An 11 kg battery, 200 mm long, 130 wide and 150 high with square lower edges, lies across a small robot and must not slide forward or back on the flat steel deck under it. Separate stops hold its two ends, and a strap over the top runs down outside both long sides into the deck; staff lift the battery a little and draw it out backward, with 100 mm of free height above it. If the robot topples, a long side takes about 110 N, and five robots are built a year.

The battery needs a wall along each long side and nothing at its ends, so the tray is a plain channel: one laser-cut strip of 2 mm mild steel with two bends, welded to the deck.

It is 200 mm long, like the battery, and 135 wide inside. The 2.5 mm left on each side is more than the 2 mm inside bend radius, so the battery's square edges rest on the floor of the tray and not on the bends.

The walls stand 30 mm high overall. That catches the battery well below its middle, which is enough with the strap on top, and it has to rise only 28 mm to clear the walls. With 110 N at the upper edge, the bend sees 110 × 30/(200 × 4/6) = 25 MPa. Flat outer faces let the strap run straight down beside them.

The part in CadQuery (millimetres):

```python
"""Battery tray, drawn with its length along y; on the robot it is turned a quarter about z, so that its length lies across and its walls stand ahead of the battery and behind it."""

import cadquery as cq

BATTERY = (200, 130, 150)
TRAY_T = 2
TRAY_H = 30

TRAY_HALF = BATTERY[1] / 2 + 2 * TRAY_T + 0.5
t = TRAY_T
r = TRAY_T

inside = (
    cq.Workplane("XY", origin=(0, 0, t))
    .box(2 * (TRAY_HALF - t), BATTERY[0], TRAY_H - t, centered=(True, True, False))
    .edges("|Y and <Z")
    .fillet(r)
)

result = (
    cq.Workplane("XY")
    .box(2 * TRAY_HALF, BATTERY[0], TRAY_H, centered=(True, True, False))
    .edges("|Y and <Z")
    .fillet(r + t)
    .cut(inside)
)
```
